The base holds a six-axis polishing robot on a steel stand and takes the fixed side of its first joint: a reducer output 124 mm across, facing down 84 mm above the stand, with eight M8 threads on a 100 mm circle and a 45 mm cable tube on its axis. Measured from that axis, eight M10 bolts stand at 110 by 147 and 147 by 110 mm; an inlet (flange 113 by 43 mm) and a battery drawer's lid (66 by 54 mm) sit on one upright face 150 mm out, 51 mm high, 38.5 mm to one side and 58 mm to the other; and two 30 mm buffers, back to back a quarter turn from that face on the lid's side, at radius 116 mm and height 119.5 mm end the swing, just past 160 degrees each way, of a turret whose 287 mm skirt starts at 104 mm. Counted from the buffers toward that face, the output has a slot for a 6 mm dowel at 22.5 degrees and a 6 mm grease hole at 157.5 degrees, both on its 100 mm circle. A plate on ten M4 screws closes the bottom. The base sees 450 N m about the axis, about 520 N m of tilt and wet grit, and a runaway can bring the stretched arm and its load, about 24 kg m², on to a buffer at 150 degrees a second; 300 are needed a year.

At 300 a year a hollow shape with a hub, a pad and a stop block suits a sand casting in A356, heat treated, over one core that leaves through the open bottom.

The foot is 330 mm square and 18 mm thick. A drum with walls of about 7 mm rises to 103 mm, 1 mm below the skirt. Its 7 mm deck carries a hub with a 12 mm floor, and the output sits there in a 3 mm deep pilot, screwed from below. Eight gussets 5 mm thick prop the hub on the foot, so that tilt doesn't have to bend the deck.

The motor presses the stop block with 450 / 0.116 = 3.9 kN, but a runaway hits it harder: it brings 0.5 x 24 x 2.62² = 82 J, and while the buffer gives 10 mm, half its length, the motor pushes on and adds 3.9 x 10 = 39 J. That makes at least 2 x 121 / 0.010 = 24.2 kN. A block 32 mm wide and 20 mm thick would do for the motor alone, but at its root, 16 mm below the buffers' axis, the runaway would bring 24 200 x 16 / (32 x 20² / 6) = 182 MPa, over the 140 MPa or so at which sand-cast A356-T6 can yield. So the block is 24 mm thick between its buffers and its root 38 mm wide, from 96 to 134 mm off the axis, on a wider plinth, which brings that down to 24 200 x 16 / (38 x 24² / 6) = 106 MPa. The added thickness takes 1.1 degrees off the swing each way, from 161.4 to 160.3; a thicker block would stop the turret short of its 160. The threads round both side windows are blind, to keep water out, and a 5 mm drain above the deck lets out what runs in at the turret's seam.

The part in build123d (millimetres):

```python
"""Base."""

import functools
import math
from typing import NamedTuple
from build123d import *

DRAFT = 0.019  # mm a mm, just over 1 degree
STOCK, SPOT_STOCK = 2, 1.6  # left on cast faces that are machined, and on small seats
LEAD_IN = 0.5
RING_LEAD_L, RING_LEAD_SLANT = 2, 20  # the cone that leads an O-ring into its bore
RING_LEAD_W = RING_LEAD_L * math.tan(math.radians(RING_LEAD_SLANT))
FOOT, FOOT_T, FOOT_R = 330, 18, 40
FOOT_HOLE, FOOT_HOLE_D, FOOT_SPOT_D = (110, 147), 11, 22  # for M10 bolts on ISO 7089 washers
RELIEF_W, RELIEF_H = 92, 4
DRUM_R, SEAM_Z = 145, 103
PORT_W, PORT_Y, PORT_TOP = 192, 150, 82  # connector pad on the far side


def polar(r, angle, about=(0, 0)):
    return about[0] + r * math.cos(math.radians(angle)), about[1] + r * math.sin(math.radians(angle))


def ring(r, count, start=0):
    return [polar(r, start + 360 * k / count) for k in range(count)]


def near(y, at=(0, 0), way=0):
    x, z = polar(1, way)
    return Plane((at[0], y, at[1]), (x, 0, z), (0, -1, 0))


def far(y, at=(0, 0), way=0):
    x, z = polar(1, way)
    return Plane((at[0], y, at[1]), (x, 0, z), (0, 1, 0))


def top(z):
    return Plane.XY.offset(z)


def under(z):
    return Plane((0, 0, z), (1, 0, 0), (0, 0, -1))


def rear(x, z=0):
    return Plane((x, 0, z), (0, 1, 0), (1, 0, 0))


def spans(circles, inset=0):
    """For each circle: its centre, its radius, and the points where the outline comes on to it and leaves it."""
    circles = [(x, y, r - inset) for x, y, r in circles]
    normals = []
    for (x, y, r), (u, v, s) in zip(circles, circles[1:] + circles[:1]):
        share = (r - s) / math.hypot(u - x, v - y)
        way = math.atan2(v - y, u - x) + math.asin(math.copysign(1, share) if abs(share) > 1 - 1e-9 else share)
        normals.append(Vector(math.sin(way), -math.cos(way)))
    return [(Vector(x, y), r, Vector(x, y) + normals[k - 1] * r, Vector(x, y) + normals[k] * r) for k, (x, y, r) in enumerate(circles)]


def outline(circles, inset=0):
    if len(circles) == 1:
        return Pos(*circles[0][:2]) * Wire.make_circle(circles[0][2] - inset)
    rows, edges = spans(circles, inset), []
    for (centre, r, on, off), following in zip(rows, rows[1:] + rows[:1]):
        edges.append(Edge.make_tangent_arc(on, Vector(0, 0, 1).cross(on - centre) * math.copysign(1, r), off))
        if (following[2] - off).length > 1e-5:
            edges.append(Edge.make_line(off, following[2]))
    return Wire(edges)


def corners(points):
    """The circles that round a polygon's corners (x, y, r)."""
    circles = []
    for a, (x, y, r), b in zip(points[-1:] + points[:-1], points, points[1:] + points[:1]):
        p, q = (Vector(*a[:2]) - Vector(x, y)).normalized(), (Vector(*b[:2]) - Vector(x, y)).normalized()
        centre = Vector(x, y) + (p + q) * (r / abs(p.cross(q).Z))
        circles.append((centre.X, centre.Y, r if q.cross(p).Z > 0 else -r))
    return circles


def oblong(x0, y0, x1, y1, r):
    return corners([(x0, y0, r), (x1, y0, r), (x1, y1, r), (x0, y1, r)])


def centred(length, width, r):
    return oblong(-length / 2, -width / 2, length / 2, width / 2, r)


def stack(circles, levels, plane=Plane.XY):
    """A solid through an outline at several levels (height, inset): draft, bevels and steps."""
    return Solid.make_loft([plane.offset(h) * outline(circles, inset) for h, inset in levels], ruled=True)


def rod(plane, r, z0, z1, at=(0, 0)):
    return Solid.make_cylinder(r, z1 - z0, Plane(plane.from_local_coords((*at, z0)), plane.x_dir, plane.z_dir))


def turned(profile, plane=Plane.XY):
    """A solid of revolution from its half section (r, z)."""
    return plane * Solid.revolve(Face(Wire.make_polygon([(r, 0, z) for r, z in profile])), 360, Axis.Z)


def block(x0, x1, y0, y1, z0, z1):
    return Solid.make_box(x1 - x0, y1 - y0, z1 - z0, Plane((x0, y0, z0)))


def prism(points, z0, z1, plane=Plane.XY):
    return plane * Solid.extrude(Face(Wire.make_polygon([(x, y, z0) for x, y in points])), (0, 0, z1 - z0))


def level(shape, axis, value, within=0.01):
    """The edges that lie in one plane."""
    k = "XYZ".index(axis)
    return [e for e in shape.edges() if all(abs(tuple(e @ t)[k] - value) < within for t in (0, 0.3, 0.6, 1))]


def eased(shape, axis, value, r):
    return shape.fillet(r, level(shape, axis, value))


def cut(*solids):
    add(list(solids), mode=Mode.SUBTRACT)


PITCH = {3: 0.5, 4: 0.7, 5: 0.8, 6: 1, 8: 1.25, 10: 1.5, 12: 1.75}
TAP_DRILL = {3: 2.5, 4: 3.3, 5: 4.2, 6: 5, 8: 6.8, 10: 8.5, 12: 10.2}
CLEARANCE = {3: 3.4, 4: 4.5, 5: 5.5, 6: 6.6, 8: 9}
UNDER_TAP, DRILL_POINT = 2, 0.182  # pitches drilled past a thread; a 140 degree point, per diameter


class Holes(NamedTuple):
    """Holes that start in a plane whose normal points out of the metal."""

    plane: Plane
    spots: list
    d: float
    depth: float
    through: bool = False


def flipped(plane, z=0.0):
    """The plane at height z, facing the other way."""
    return Plane(plane.offset(z).origin, plane.x_dir, -plane.z_dir)


def drill(*rows):
    cut(*(rod(h.plane, h.d / 2, -h.depth, 0, spot) for h in rows for spot in h.spots))


def bore(*rows, sealed=False):
    """Holes with a lead-in; an O-ring goes into those that are sealed."""
    wide, deep = (RING_LEAD_W, RING_LEAD_L) if sealed else (LEAD_IN, LEAD_IN)
    for h in rows:
        r = h.d / 2
        section = [(0, 0), (r + wide, 0), (r, -deep), (r, -h.depth), (0, -h.depth)]
        cut(*(turned(section, h.plane.shift_origin(h.plane.from_local_coords(spot))) for spot in h.spots))


def tap(*rows):
    tools = []
    for h in rows:
        r, core, end = h.d / 2, TAP_DRILL[h.d] / 2, -h.depth - UNDER_TAP * PITCH[h.d]
        floor = [(0, -h.depth)] if h.through else [(core, -h.depth), (core, end), (0, end - 2 * core * DRILL_POINT)]
        tools += [turned([(0, 0), (r, 0), (r, -h.depth), *floor], h.plane.shift_origin(h.plane.from_local_coords(spot))) for spot in h.spots]
    cut(*tools)


def grid(x, y, about=(0, 0)):
    return [(about[0] + i * x, about[1] + j * y) for i, j in ((1, 1), (-1, 1), (-1, -1), (1, -1))]


CENTRE = [(0, 0)]


class Motor(NamedTuple):
    """AC servo motor. Its face is z = 0, the shaft points to -z and the plugs to -x."""

    watts: int
    torque: float
    brake: float
    frame: float
    corner: float
    pilot: float
    circle: float
    screw: int
    flange: float
    shaft: float
    shaft_l: float
    key: float
    length: float
    grams: int

    def plug(self, kind):
        """The middle of the power or the encoder plug."""
        side, along = (1, 0.5) if kind == "power" else (-1, 0.87)
        return Vector(-self.frame / 2 - PLUG_H / 2, side * self.frame / 7, along * self.length)


MOTOR_750 = Motor(750, 2.39, 3.2, 80, 17, 70, 90, 6, 10, 19, 35, 6, 141, 3100)
PLUG_H = 11
LINK_FLOOR = 12
LINK_PILOT = 3
MODULE = 1.5
PINION_TEETH = 24
DOWEL_WAY, OUTLET_WAY, OUTLET_D = 22.5, 157.5, 6  # between the output's screws: its dowel, and the hole that old grease leaves by


class Cycloid(NamedTuple):
    """A hollow cycloidal reducer with its spur stage, cable tube and motor. Its torque holds at 15 rpm of the output, and its moment for the main bearings."""

    flange_d: float
    body_d: float
    case_circle: float
    out_d: float
    out_circle: float
    hub_d: float
    hub_circle: float
    tube_d: float
    tube_bore: float
    seal: tuple
    chamber_r: float
    ratio: int
    teeth: int
    torque: int
    moment: int
    grams: int
    motor: Motor

    @property
    def apart(self):
        return MODULE * (self.teeth + PINION_TEETH) / 2


J1 = Cycloid(182, 150, 166, 124, 100, 70, 58, 45, 39, (62, 8), 84, 40, 72, 265, 980, 7800, MOTOR_750)
J1_OUTPUT_Z = 84
J1_AXIS = top(J1_OUTPUT_Z)


class Hub(NamedTuple):
    """What a link has for a cycloidal reducer's output."""

    pilot: Holes
    screws: Holes
    dowel: Holes
    tube: Holes
    tube_screws: Holes
    outlet: Holes


def link_hub(d, face):
    back = flipped(face, -LINK_FLOOR)
    return Hub(
        Holes(face.offset(LINK_PILOT), CENTRE, d.out_d, LINK_PILOT),
        Holes(face, ring(d.out_circle / 2, 8), CLEARANCE[8], LINK_FLOOR, True),
        Holes(face, [polar(d.out_circle / 2, DOWEL_WAY)], 6 - TIGHT, LINK_FLOOR, True),
        Holes(back, CENTRE, d.tube_d + 0.2, LINK_FLOOR),
        Holes(back, ring(d.hub_circle / 2, 3, 60), 4, LINK_FLOOR, True),
        Holes(back, [polar(d.out_circle / 2, -OUTLET_WAY)], 8, LINK_FLOOR, True),
    )


STOP_D = 30
STOP_STUD = (8, 9)
J1_BLOCK, J1_STOP_R, J1_STOP_Z = (96, 134, 12, 135), 116, 119.5  # the base's block: from and to x, half its thickness, top; its buffers' radius and height
ZERO_D, ZERO_DEPTH = 4, 4  # each axis has a reamed hole on either side of its joint; a gauge with two pins goes in at its zero
TIGHT = 0.02
CLIP_BAND = 0.8
CLIP_LINER = 1.5
BASE_BUNDLE_D = 21


def clip_sizes(d):
    """A clip's bundle axis above its seat, and its screw beside that axis."""
    return d / 2 + CLIP_LINER + CLIP_BAND, d / 2 + 7


FOOT_OUTLINE = oblong(-FOOT / 2, -FOOT / 2, FOOT / 2, FOOT / 2, FOOT_R)


@functools.cache
def base_body():
    with BuildPart() as base:
        add(eased(stack(FOOT_OUTLINE, [(-STOCK, 0), (FOOT_T, 0.5)]), "Z", FOOT_T, 3))
        add(stack([(0, 0, DRUM_R)], [(FOOT_T, 0), (SEAM_Z + STOCK, (SEAM_Z + STOCK - FOOT_T) * DRAFT)]))
        fillet([e for e in level(base.part, "Z", FOOT_T) if e.length > 800], 7)
        pad = oblong(-PORT_W / 2, 60, PORT_W / 2, PORT_Y + STOCK, 5)
        add(eased(stack(pad, [(FOOT_T - 2, -1.3), (PORT_TOP, 0)]), "Z", PORT_TOP, 2))  # connector pad
    return base.part


class Casting:
    """A casting with its stock: the pattern's body, less the rooms that cores leave."""

    def __init__(self, body, *rooms):
        self.body, self.rooms = body, rooms
        with BuildPart() as casting:
            add(body)
            for room in rooms:
                cut(room)
        self.part = casting.part


def boss(plane, at, r, z0, z1, draft=0.0):
    """A round boss that narrows from z0 to z1."""
    return stack([(*at, r)], [(z0, -abs(z1 - z0) * draft), (z1, 0)], plane)


def machine_hub(hub):
    bore(hub.pilot)
    drill(hub.screws, hub.dowel, hub.tube)
    tap(hub.tube_screws)


def clip_seat(at, along, normal, d):
    """A clip's plane under the point 'at' of its bundle, and its screw's thread."""
    high, aside = clip_sizes(d)
    plane = Plane(Vector(at) - Vector(normal) * high, Vector(along).cross(Vector(normal)).normalized(), normal)
    return Holes(plane, [(aside, 0)], 5, 8)


def clip_post(seat, length, draft=0.0):
    return boss(seat.plane, seat.spots[0], 6.5, -length, SPOT_STOCK, draft)


def spot_faces(threads, d=16, stock=STOCK + 1):
    """The flats that are cut round threads on cast bosses."""
    return Holes(threads.plane.offset(stock), threads.spots, d, stock)


def port(axis, r, way, level_at, d=10):
    """A hole that runs in toward an axis."""
    out = axis.from_local_coords((*polar(1, way), 0)) - axis.origin
    return Holes(Plane(axis.from_local_coords((*polar(r, way), level_at)), axis.z_dir, out), CENTRE, d, 14)


def zero_hole(axis, r, way, level_at):
    """It starts just outside a wall of radius r."""
    return port(axis, r + 0.5, way, level_at, ZERO_D)._replace(depth=ZERO_DEPTH + 0.5)


def earth_thread(hub, pad_r, way):
    """The earth screw's thread in a hub's bare pad; the terminal's sleeve overhangs the pad's edge."""
    return Holes(hub.tube.plane, [polar(pad_r - 6, way)], 4, 7)


DECK_UNDER = 76
DECK_TOP = 83
BASE_WALL = 7
BOTTOM_AT = 7
GUSSET_WAYS, GUSSET_T, GUSSET_FOOT = (15, 82, 135, 180, 225, 270, 315, 345), 5, 12  # they prop the hub on the foot
PORT_Z, PORT_ROOM, PORT_DEPTH = 51, (89, 137), 22
SOCKET_X = -38.5
SOCKET_SCREWS = (51.5, 16)
SOCKET_WINDOW = (86, 35, 7)
TRAY_X = 58
LID_WINDOW = (56, 36, 7)
LID_SCREWS = (24, 22.5)
SOCKET_SEAT, LID_SEAT = (far(PORT_Y, (x, PORT_Z)) for x in (SOCKET_X, TRAY_X))
SOCKET_THREADS, LID_THREADS = Holes(SOCKET_SEAT, grid(*SOCKET_SCREWS), 4, 9), Holes(LID_SEAT, grid(*LID_SCREWS), 3, 8)  # blind, against water
PORT_WINDOWS = ((SOCKET_SEAT, SOCKET_WINDOW), (LID_SEAT, LID_WINDOW))
BASE_HUB = link_hub(J1, J1_AXIS)
BASE_PAD_R = J1.out_d / 2
FOOT_HOLES = Holes(top(FOOT_T), grid(*FOOT_HOLE) + grid(*FOOT_HOLE[::-1]), FOOT_HOLE_D, FOOT_T, True)
FOOT_SPOTS = Holes(top(FOOT_T + 2), FOOT_HOLES.spots, FOOT_SPOT_D, 4)
FOOT_DOWELS = Holes(under(0), ring(185, 2, 45), 8, 9)  # they find the robot's place on its stand again
BOTTOM_SPOTS = [polar(132, a) for a in (0, 36, 144, 170, 205, 248, 292, 327)] + [(way * 48, PORT_ROOM[1] - 6) for way in (1, -1)]
BOTTOM_THREADS = Holes(under(BOTTOM_AT), [(x, -y) for x, y in BOTTOM_SPOTS], 4, 10)
BASE_EARTH = earth_thread(BASE_HUB, BASE_PAD_R, -112.5)
DRAIN = port(Plane.XY, DRUM_R, 135, DECK_TOP + 3, 5)._replace(through=True)  # lets out what runs in at the J1 seam
J1_OUTLET = port(Plane.XY, DRUM_R - 0.5, OUTLET_WAY, J1_OUTPUT_Z - LINK_FLOOR / 2)
J1_OUTLET_L = DRUM_R - J1.out_circle / 2 - 1
J1_RISER = Holes(J1_AXIS, [polar(J1.out_circle / 2, OUTLET_WAY)], OUTLET_D, LINK_FLOOR / 2)
J1_STOP_THREADS = [Holes(face(way * J1_BLOCK[2], (J1_STOP_R, J1_STOP_Z)), CENTRE, STOP_STUD[0], 2 * J1_BLOCK[2], True) for face, way in ((far, 1), (near, -1))]
BASE_ZERO = zero_hole(Plane.XY, DRUM_R - 1.2, 180, (DECK_UNDER + DECK_TOP) / 2)
BASE_RUN = Vector(SOCKET_X, 78, 40)  # where the harness gathers on its way to the J1 tube
BASE_CLIP = clip_seat((0.8 * BASE_RUN.X, 0.8 * BASE_RUN.Y, BASE_RUN.Z), (-BASE_RUN.X, -BASE_RUN.Y, 0), (0, 0, -1), BASE_BUNDLE_D)


def bottom_outline(grown):
    """The drum's inside and that of the connector pad."""
    r, (x, y) = DRUM_R - BASE_WALL + grown, (v + grown for v in PORT_ROOM)
    neck = math.sqrt((r + 10) ** 2 - (x + 10) ** 2)
    return [(0, 0, r), (x + 10, neck, -10), (x - 10, y - 10, 10), (10 - x, y - 10, 10), (-x - 10, neck, -10)]


def outlet_bar():
    """It carries J1's grease outlet from inside the hub to the wall."""
    level_at = J1_OUTLET.plane.origin.Z
    return Rot(0, 0, OUTLET_WAY) * stack(oblong(BASE_PAD_R - 4, -8, DRUM_R - 4, 8, 2), [(level_at - 8, -0.4), (level_at + 8, 0)])


@functools.cache
def base_casting():
    with BuildPart() as room:
        add(eased(stack(bottom_outline(0), [(-STOCK - 1, -0.5), (DECK_UNDER, 1.8)]), "Z", DECK_UNDER, 4))
        cut(*(stack([(x, y, 7), (1.1 * x, 1.1 * y, 7.5)], [(-26, 0), (STOCK - BOTTOM_AT, 0)], under(0)) for x, y in BOTTOM_THREADS.spots))
        cut(boss(under(0), (0, 0), BASE_PAD_R, -DECK_UNDER - 1, LINK_FLOOR + STOCK - J1_OUTPUT_Z, 0.5), clip_post(BASE_CLIP, 25, 0.03), outlet_bar())
        gusset = [(BASE_PAD_R + 4, DECK_UNDER + 1), (BASE_PAD_R + 4, DECK_UNDER - 3), (DRUM_R - 4, GUSSET_FOOT), (DRUM_R - 4, DECK_UNDER + 1)]
        cut(*(Rot(0, 0, way) * prism(gusset, -GUSSET_T / 2, GUSSET_T / 2, near(0)) for way in GUSSET_WAYS))
        relief = [(-RELIEF_W / 2 - 6, -STOCK - 1), (RELIEF_W / 2 + 6, -STOCK - 1), (RELIEF_W / 2 - 3, RELIEF_H), (3 - RELIEF_W / 2, RELIEF_H)]
        for side in (rear(0), near(0)):
            add(prism(relief, -FOOT / 2 - 1, FOOT / 2 + 1, side))
    with BuildPart() as base:
        add(base_body())
        cut(eased(stack([(0, 0, DRUM_R - BASE_WALL - 1)], [(DECK_TOP, 1), (SEAM_Z + STOCK + 1, 0)]), "Z", DECK_TOP, 4))
        add([boss(Plane.XY, (0, 0), J1.out_d / 2 + 8, DECK_TOP - 1, J1_OUTPUT_Z + LINK_PILOT + STOCK, 0.2), outlet_bar()])
        x0, x1, half, high = J1_BLOCK
        add(stack(oblong(x0, -half - SPOT_STOCK, x1, half + SPOT_STOCK, 2), [(DECK_TOP, -0.6), (high, 0.5)]))
        cut(prism([(x0 - 1, J1_STOP_Z - 5.2), (x0 + 13, high + 1), (x0 - 1, high + 1)], -STOP_D, STOP_D, near(0)))  # clears the turret's gear chamber
        plinth = [(DECK_TOP - 1, x0 - 4, 2.6 * half), (SEAM_Z - 1, x0 - 1, half + 3)]
        add(Solid.make_loft([top(z) * outline(oblong(x, -y, DRUM_R - BASE_WALL + 1, y, 2)) for z, x, y in plinth]))
    return Casting(base.part, room.part)


with BuildPart() as base:
    add(base_casting().part)
    cut(block(-FOOT, FOOT, -FOOT, FOOT, -10, 0), stack(bottom_outline(4), [(-1, 0), (BOTTOM_AT, 0)]))
    cut(turned([(DRUM_R - 9, SEAM_Z), (DRUM_R + 5, SEAM_Z), (DRUM_R + 5, SEAM_Z + 5), (DRUM_R - 9, SEAM_Z + 5)]))
    cut(rod(J1_AXIS, J1.out_d / 2 + 12, LINK_PILOT, LINK_PILOT + 5), rod(J1_AXIS, BASE_PAD_R + 3, -LINK_FLOOR - 4, -LINK_FLOOR))
    machine_hub(BASE_HUB)
    cut(*(stack(centred(STOP_D + 12, STOP_D + 2, 0.1), [(0, 0), (4, 0)], seat.plane) for seat in J1_STOP_THREADS))
    cut(block(-PORT_W / 2 - 2, PORT_W / 2 + 2, PORT_Y, PORT_Y + 6, FOOT_T + 3, PORT_TOP + 5))
    cut(*(stack(centred(*window), [(-PORT_DEPTH, 0), (1, 0)], seat) for seat, window in PORT_WINDOWS))
    drill(FOOT_HOLES, FOOT_SPOTS, FOOT_DOWELS, DRAIN, spot_faces(BASE_CLIP), BASE_ZERO, J1_RISER)
    cut(turned([(0, 0), (TAP_DRILL[10] / 2, 0), (TAP_DRILL[10] / 2, -J1_OUTLET_L), (0, -J1_OUTLET_L - 0.3 * TAP_DRILL[10])], J1_OUTLET.plane))
    tap(BOTTOM_THREADS, SOCKET_THREADS, LID_THREADS, BASE_CLIP, BASE_EARTH, J1_STOP_THREADS[0], J1_OUTLET)

result = base.part
```
